Slings up to 30 mm thick lift a packed set of pipe-welding tools, about 184 kg in all, off a truck by four lugs at the corners of its stand. Each lug stands on a runner with a flat top 44.8 mm wide between rounded edges, its mid-plane 8.5 mm in from the runner's outer face, and has at least 94 mm of length between the runner's end and the nearest upright. The slings hang from a spreader and lean no more than 15 degrees, but an uneven lift can leave the whole weight on two lugs; 800 a year, for outdoor use.

On a pad that carries its pull to the runner's sides, a plain plate welded on edge does this job: S235, 9.53 mm thick, 72 mm long and 70 mm high, laser-cut and powder coated with the stand. Set 8.5 mm in, its outer face is 3.7 mm from the runner's side, so it still stands over the flat and not over the rounded edge.

The 34 mm hole passes a 30 mm sling, and its edges must be broken after cutting so that they don't cut it. At least 18 mm of steel remains all round. The upper corner toward the runner's end has a 32 mm radius that roughly follows the hole.

With the weight on two lugs, each takes 184 x 9.81 / 2 = 900 N. Beside the hole that is 900 / (38 x 9.53) = 2.5 MPa. A sling leaning 15 degrees across the plate adds 240 N sideways, 52 mm above the pad, which bends the foot with about 12 MPa. The lug has plenty left for jerks, but the runner's 1.5 mm wall has not if the lug stands straight on it. On the 50.8 mm wide runner, a sling leaning outward loads the far side with (240 x 52 + 900 x 8.5) / 50.8 = 396 N. Taken as a strip 72 mm long, the wall is then bent with 396 x 37.5 / (72 x 1.5² / 6) = 550 MPa, and S235 yields at 235 MPa. The runner's corners and the wall beyond the lug ease this, but leave nothing for jerks.

So the runner's designer is asked for a pad under each lug: S235, 6 mm thick, 47 mm wide and 76 mm long, flush with the runner's outer face and welded to the runner all round. It starts 3 mm from the runner's end, which leaves room for its weld beside the end cap's. It is a piece of its own, as it reaches further to one side of the lug and would otherwise make left and right lugs. The runner still lacks it, and no lug is welded on without it. The lug stands in the middle of the pad's length and keeps its place 8.5 mm in, with 3.7 mm of pad outside it for its weld. The sling then pulls 58 mm above the runner and loads the far side with (240 x 58 + 900 x 8.5) / 50.8 = 425 N, and the pad is bent with only 425 x 37.5 / (76 x 6² / 6) = 35 MPa. It ends 3.8 mm from the runner's far side, so the wall left between them is bent with 425 x 3.8 / (76 x 1.5² / 6) = 57 MPa, a quarter of its yield, which leaves room for jerks. The lift is still to be tested.

The model of the lug, in build123d:

```python
"""Lifting lug. It needs a 6 mm pad under it, a piece of its own that is welded to the runner."""

from build123d import *

LUG_L, LUG_H, LUG_T, LUG_R, LUG_HOLE = 72, 70, 9.53, 32, 34


def corners(sketch, *points):
    """The sketch's corner nearest to each point."""
    return [sketch.vertices().sort_by_distance((*point, 0))[0] for point in points]


with BuildPart() as lug:
    with BuildSketch() as outline:
        Rectangle(LUG_L, LUG_H)
        fillet(corners(outline, (LUG_L, LUG_H)), LUG_R)
        fillet(corners(outline, (-LUG_L, LUG_H)), 2)
        Circle(LUG_HOLE / 2, mode=Mode.SUBTRACT)
    extrude(amount=LUG_T / 2, both=True)

result = lug.part
```
